This is the right-hand side of a router's gantry, 400 a year. It stands on a cross member 114 mm deep and carries the far ends of the cross axis.

Measure from the middle of its foot, y to the rear, z up. From below come M5 screws at y = −42, 0 and 42; at y = 21 the cross member has a sideways slot for a 4 mm pin. The ball screw's axis is at y 29, z 181, in a 6 × 19 × 6 bearing fitted from outside. Two 16 mm shafts with M6 threaded ends meet the inner face at z 141 and 221, same y, and set the gantry's width. Also on the inner face: a foot bracket with M5 threads at y ±38, z 21, and a dust cover with M3 holes at y 0.5, z 139 and 223. A back plate lies on the rear edge, y 57, with M4 holes at z 134 and 234, and folds forward over the top at z 259.

The screw can load its bearing with 1.4 kN.

Everything meets this part on flat faces and edges, so it is a plate: 15 mm 6061, milled and anodised. The thickness leaves room for threads in the edges: M5 in the foot, M4 at the rear.

The bearing sits in a 19 mm seat, 6 mm deep from outside, against 9 mm of metal. The shafts on either side tie the plate 40 mm above and below the screw, so 1.4 kN bends it over an 80 mm span: 28 N m on about 73 mm of remaining width, or 28,000 / 2,740 = 10 MPa.

Shaft ends enter pilots 3 mm deep, and M6 screws draw them in from outside. A single dowel at y = 21 runs in the cross member's slot. It fixes the upright fore and aft but lets the shafts decide the width.

The foot uses the full 114 mm. The front edge rises straight for 79 mm, then leans back, by 52 mm at the top. The bracket's M5 heads are sunk 6.5 mm into the outer face.

The part in CadQuery (millimetres):

```python
"""Right upright."""

import cadquery as cq

SIDES = (-1, 1)
PLATE = 15
LEAD = 0.5  # lead-in of bores and seats
PITCH = {3: 0.5, 4: 0.7, 5: 0.8}
TAP_DRILL = {3: 2.5, 4: 3.3, 5: 4.2}
CLEAR = {5: 5.5, 6: 6.6}
COUNTERBORE = {5: 9.5}
DOWEL_DEPTH = 6.5
DOWEL_TIGHT = 3.97
DOWEL_LEAD = 0.3
PILOT_DEPTH, PILOT_PLAY = 3, 0.02  # seats of the guide shafts' ends
NUT_TAP = 8
BEARING_D, BEARING_W, SCREW_WAY = 19, 6, 14  # 726A at the far end
GANTRY_Y, GANTRY_D = 441, 114
CROSS_Z = 56
UPRIGHT_Z, UPRIGHT_H = CROSS_Z + PLATE, 259
KNEE_H, SHOULDER_H, SHOULDER_SET, CROWN_SET, REAR_CORNER = 79, 240, 34, 52, 3
GANTRY_TOP = UPRIGHT_Z + UPRIGHT_H
UPRIGHT_SCREWS, UPRIGHT_DOWELS = (-42, 0, 42), (-21, 21)
BRACKET_PITCH = 76
BRACKET_SIDE_Z = 21
BRACKET_SINK = 6.5
X_SCREW_Y, X_SCREW_Z, X_SHAFT_PITCH, X_SHAFT_D = 470, 252, 80, 16
BACK_SCREWS = (GANTRY_TOP - 25, GANTRY_TOP - 125)
COVER_Y = 449.5
COVER_SCREW_Y, COVER_SCREWS = COVER_Y - 8, (-42, 42)


def turned(profile):
    """A cutter from its half profile (radius, z), with the face at z = 0."""
    return cq.Workplane("XZ").polyline(profile).close().revolve(360, (0, 0, 0), (0, 1, 0)).val()


def bored(d, depth, way):
    """A flat-bottomed seat with its lead-in."""
    return turned([(0, 0), (d / 2 + LEAD, 0), (d / 2, -LEAD), (d / 2, -depth),
                   (way / 2, -depth), (way / 2, -PLATE), (0, -PLATE)])


def tapped(m, depth):
    drill, bottom = TAP_DRILL[m], depth + 2 * PITCH[m]
    return turned([(0, 0), (m / 2, 0), (m / 2, -depth), (drill / 2, -depth),
                   (drill / 2, -bottom), (0, -bottom - 0.3 * drill)])


def dowelled(d):
    bottom = DOWEL_DEPTH + 1
    return turned([(0, 0), (d / 2 + DOWEL_LEAD, 0), (d / 2, -DOWEL_LEAD),
                   (d / 2, -bottom), (0, -bottom - 0.3 * d)])


def cut_holes(body, face, points, cutter):
    return (body.copyWorkplane(cq.Workplane(face)).pushPoints(points)
            .cutEach(lambda loc: cutter.moved(loc), True))


UPRIGHT_OUTLINE = [(-GANTRY_D / 2, 0), (GANTRY_D / 2, 0), (GANTRY_D / 2, UPRIGHT_H - REAR_CORNER), (GANTRY_D / 2 - REAR_CORNER, UPRIGHT_H),
                   (CROWN_SET - GANTRY_D / 2, UPRIGHT_H), (SHOULDER_SET - GANTRY_D / 2, SHOULDER_H), (-GANTRY_D / 2, KNEE_H)]

OUTER = cq.Plane((PLATE / 2, 0, 0), (0, 1, 0), (1, 0, 0))  # local (y, z)
INNER = cq.Plane((-PLATE / 2, 0, 0), (0, -1, 0), (-1, 0, 0))  # local (-y, z)
BOTTOM = cq.Plane((0, 0, 0), (0, 1, 0), (0, 0, -1))  # local x along y
REAR = cq.Plane((0, GANTRY_D / 2, 0), (0, 0, 1), (0, 1, 0))  # local x along z

y, z = X_SCREW_Y - GANTRY_Y, X_SCREW_Z - UPRIGHT_Z

plate = cq.Workplane("YZ").polyline(UPRIGHT_OUTLINE).close().extrude(PLATE / 2, both=True)

plate = cut_holes(plate, OUTER, [(y, z)], bored(BEARING_D, BEARING_W, SCREW_WAY))
plate = cut_holes(plate, INNER, [(-y, z + s * X_SHAFT_PITCH / 2) for s in SIDES],
                  bored(X_SHAFT_D + PILOT_PLAY, PILOT_DEPTH, CLEAR[6]))
plate = (plate.copyWorkplane(cq.Workplane(OUTER))
         .pushPoints([(s * BRACKET_PITCH / 2, BRACKET_SIDE_Z) for s in SIDES])
         .cboreHole(CLEAR[5], COUNTERBORE[5], BRACKET_SINK))
plate = cut_holes(plate, INNER, [(GANTRY_Y - COVER_SCREW_Y, z + v) for v in COVER_SCREWS], tapped(3, NUT_TAP))
plate = cut_holes(plate, BOTTOM, [(UPRIGHT_DOWELS[1], 0)], dowelled(DOWEL_TIGHT))
plate = cut_holes(plate, BOTTOM, [(v, 0) for v in UPRIGHT_SCREWS], tapped(5, 11.5))
plate = cut_holes(plate, REAR, [(v - UPRIGHT_Z, 0) for v in BACK_SCREWS], tapped(4, 10))

result = plate
```
